This is the forearm's front half: it holds the wrist in a fork and houses two motors. Zero is the bend axis, across the arm. The rear joint lies 330 mm back: a 34 mm spigot 3 mm long, six M6 threads on a 46 mm circle, and a 5 mm pin 40 mm to the left. The wrist is 80 mm wide, swings with 46 mm radius, and folds ±120° with a 79 mm round nose. On each side, faces 110 mm apart take a 63 mm spigot and six M4 on a 71 mm circle; one side's reducer peaks at 70 N m. The motors, 40 mm square and 98 mm long, lie across, 127.3 mm back (facing right) and 200 mm back (left), on plates with four M4 at 34 x 66 mm. Covers need M4 threads 260 mm back at ±44 and 130 back at ±48. Four cables come in through the rear spigot, and a 34 mm grommet, 8 mm long, holds them in the wall in front of it. A setting gauge needs a 4 mm hole, 6 mm deep, in the top of the left arm, above the bend axis. The rear joint sees 85 N m at rest, 2.5 times that in motion. Sixty a year.

A hollow box with a fork suits a cored sand casting in A356: light, and payable at 60 a year. One core forms the motors' room, another the fork.

The box is 110 mm wide and 130 high, with walls of 7 to 8 mm, and 12 mm under the rear screws' heads. A window 50 mm high in each side lets the motors in. Their plates bridge it and screw to the 8 mm rim.

The fork's arms are 12 mm thick with an 86 mm gap, so the wrist has 3 mm a side. Its root is a ridge with flanks sloped at 32°, which make room for the folded nose. Both 63 mm seats are bored in one pass, to keep them in line.

At rest the worst rear screw carries 85 / (3 × 0.023) = 1.2 kN, and about 3 kN in motion, against some 9 kN of clamping. Those screws sit deep inside, so 12 mm holes through the fork's root let a straight driver reach them.

The model, in CadQuery:

```python
"""Forearm body. The origin lies 730 mm behind the bend axis, on the arm's centre line; x points forward, y left and z up."""

import math
import cadquery as cq

FOREARM = 730
LEAD_IN = 0.5
STOCK = 3  # on cast faces that are machined
DRAFT = 1.5
CORE_PRINT = 25
CLEARANCE = {3: 3.4, 4: 4.5, 5: 5.5, 6: 6.6, 8: 9, 10: 11, 12: 13.5}  # ISO 273, medium
SMALL_DOWEL = (5, 10)  # diameter and length; it clocks this body at the rear joint
GAUGE_HOLE = (4, 6)
DRILL_POINT = math.tan(math.radians(20))  # a 140 degree point's depth per radius


def polar(radius, angle):
    return radius * math.cos(math.radians(angle)), radius * math.sin(math.radians(angle))


def ring(circle, count, start=0):
    return [polar(circle / 2, start + 360 * k / count) for k in range(count)]


def corners(a, b, x=0, y=0):
    return [(x + i * a, y + j * b) for i, j in ((1, 1), (-1, 1), (-1, -1), (1, -1))]


def on_wheel(x, y, r, angle):
    dx, dy = polar(r, angle)
    return x + dx, y + dy


def wrap(*wheels):
    """The outline that a band takes anticlockwise round wheels (x, z, radius); a negative radius is a hollow, 0 a corner."""
    runs = []
    for (x0, y0, r0), (x1, y1, r1) in zip(wheels, wheels[1:] + wheels[:1]):
        out = math.degrees(math.atan2(y1 - y0, x1 - x0) - math.acos((r0 - r1) / math.hypot(x1 - x0, y1 - y0)))
        runs.append((on_wheel(x0, y0, r0, out), on_wheel(x1, y1, r1, out), out))
    outline = cq.Workplane("XZ").moveTo(*runs[0][0])
    for (_, end, out), (onward, _, next_out), (x, y, r) in zip(runs, runs[1:] + runs[:1], wheels[1:] + wheels[:1]):
        outline = outline.lineTo(*end)
        if r:
            turn = (next_out - out) % 360 - 360 * (r < 0)
            outline = outline.threePointArc(on_wheel(x, y, r, out + turn / 2), onward)
    return outline.close()


def grown(wheels, by):
    return wrap(*((x, y, r + by) for x, y, r in wheels))


def rounded(xs, ys, radius):
    """The wheels of a rectangle with round corners."""
    return tuple((x, y, radius) for x, y in corners((xs[1] - xs[0]) / 2 - radius, (ys[1] - ys[0]) / 2 - radius, sum(xs) / 2, sum(ys) / 2))


def drafted(outline, reach, draft=DRAFT):
    """A cast prism that narrows both ways from its parting plane."""
    return outline.extrude(reach, taper=draft).mirror("XZ", union=True)


BEND_CENTRES, TWIST_CENTRES = 127.3, 200
SPOTFACE = 2
NECK_END = 400
NECK_PILOT = 34
NECK_CIRCLE = 80
ACCESS = 12
FORK_ACCESS_AT = 646
BODY_SIDE, BODY_WALL, BODY_RIM, BODY_REAR_WALL, FORK_GAP, FORK_BORE = 55, 7, 8, 14, 43, 63
FORK_ROOT, FORK_ROOT_SLOPE = FOREARM - 57, 32  # a ridge, whose flanks let the wrist fold back
BODY_FRONT_PLAN = ((510, 35, 100), (620, 35, 100), (FOREARM, 0, 48), (620, -35, 100), (510, -35, 100))
BODY_HEEL, BODY_WINDOW = 56, rounded((432, 630), (-25, 25), 6)
BODY_SCREWS, BODY_SPOTFACE = ring(46, 6), 57  # M6
COVER_SPOTS = [(470, 44), (600, 48), (600, -48), (470, -44)]  # M4
WRIST_PLATE_SCREWS = corners(17, 33)  # M4
FORK_SCREWS = ring(71, 6)  # M4
NECK_NOSE = cq.Workplane(cq.Plane((NECK_END, 0, 0), (0, 0, -1), (-1, 0, 0)))


def front(x):
    """A workplane across the arm that faces forward."""
    return cq.Workplane(cq.Plane((x, 0, 0), (0, 0, -1), (1, 0, 0)))


def flank(x, way):
    """A workplane on the body's right (-1) or left (1) side that faces outward."""
    return cq.Workplane(cq.Plane((x, way * BODY_SIDE, 0), (1, 0, 0), (0, way, 0)))


def body_outline(rear, inset):
    return wrap((rear, inset - BODY_HEEL, 0), *((x, z, r - inset) for x, z, r in BODY_FRONT_PLAN), (rear, BODY_HEEL - inset, 0))


def fork_outline(wall, reach=85):
    """The gap between the fork's arms, seen from the side."""
    ridge = FORK_ROOT - wall / math.cos(math.radians(FORK_ROOT_SLOPE))
    foot = ridge - reach * math.tan(math.radians(FORK_ROOT_SLOPE))
    return wrap((FOREARM + reach, reach, 0), (foot, reach, 0), (ridge - 20 / math.cos(math.radians(FORK_ROOT_SLOPE)), 0, -20), (foot, -reach, 0), (FOREARM + reach, -reach, 0))


body_pattern = drafted(body_outline(NECK_END - STOCK - 1, 0), BODY_SIDE + STOCK, 1.2)

# the motors' room and its two windows
body_core = (
    drafted(body_outline(NECK_END + BODY_REAR_WALL, BODY_WALL + 1), BODY_SIDE - BODY_RIM, 0)
    .cut(drafted(fork_outline(BODY_WALL), BODY_SIDE, 0))
    .edges()
    .filter(lambda edge: edge.Center().x > NECK_END + BODY_REAR_WALL + 1 and abs(edge.Center().z) > 40 and abs(edge.Center().y) > 40)
    .fillet(4)
    .cut(front(FORK_ACCESS_AT).rect(200, 200).extrude(100))
    .union(drafted(grown(BODY_WINDOW, 1.5), BODY_SIDE + CORE_PRINT))
)

fork_core = drafted(fork_outline(0), FORK_GAP).faces("|Y").edges().fillet(2.5)

body = (
    body_pattern.cut(body_core)
    .cut(fork_core)
    .intersect(cq.Workplane("XY").box(FOREARM, 2 * BODY_SIDE, 200, centered=(False, True, True)).translate((NECK_END, 0, 0)))
)

# rear joint
body = body.copyWorkplane(NECK_NOSE).pushPoints([(0, 0)]).cskHole(NECK_PILOT, NECK_PILOT + 2 * LEAD_IN, 90, BODY_REAR_WALL)
body = body.cut(front(NECK_END).pushPoints(BODY_SCREWS).circle(CLEARANCE[6] / 2).extrude(BODY_REAR_WALL - SPOTFACE))
body = body.cut(front(NECK_END + BODY_REAR_WALL - SPOTFACE).circle(BODY_SPOTFACE / 2).extrude(SPOTFACE))
body = body.cut(front(FORK_ACCESS_AT).pushPoints(BODY_SCREWS).circle(ACCESS / 2).extrude(FORK_ROOT - FORK_ACCESS_AT))

# reamed for half of the dowel's length, with the pilot drill and its point beyond
reamer, drill, depth = SMALL_DOWEL[0] / 2, SMALL_DOWEL[0] / 2 - 0.1, SMALL_DOWEL[1] / 2
body = body.cut(
    cq.Workplane("XY", origin=(NECK_END, NECK_CIRCLE / 2, 0))
    .polyline([(0, 0), (0, reamer), (depth, reamer), (depth, drill), (depth + 1, drill), (depth + 1 + drill * DRILL_POINT, 0)])
    .close()
    .revolve(360, (0, 0, 0), (1, 0, 0))
)

# drilled or reamed in a jig, down to the drill's point
gauge, depth = GAUGE_HOLE[0] / 2, GAUGE_HOLE[1]
body = body.cut(
    cq.Workplane("XZ", origin=(FOREARM, (FORK_GAP + BODY_SIDE) / 2, BODY_FRONT_PLAN[2][2]))
    .polyline([(0, 0), (gauge, 0), (gauge, -depth), (0, -depth - gauge * DRILL_POINT)])
    .close()
    .revolve(360, (0, 0, 0), (0, 1, 0))
)

for way, centres in ((-1, BEND_CENTRES), (1, TWIST_CENTRES)):
    fork = flank(FOREARM, way)
    body = body.copyWorkplane(fork).pushPoints([(0, 0)]).cskHole(FORK_BORE, FORK_BORE + 2 * LEAD_IN, 90, BODY_SIDE)
    body = body.copyWorkplane(fork).pushPoints(FORK_SCREWS).hole(4, BODY_SIDE - FORK_GAP)
    body = body.copyWorkplane(flank(FOREARM - centres, way)).pushPoints(WRIST_PLATE_SCREWS).hole(4, BODY_RIM)
    body = body.copyWorkplane(flank(0, way)).pushPoints(COVER_SPOTS).hole(4, BODY_RIM)

result = body
```
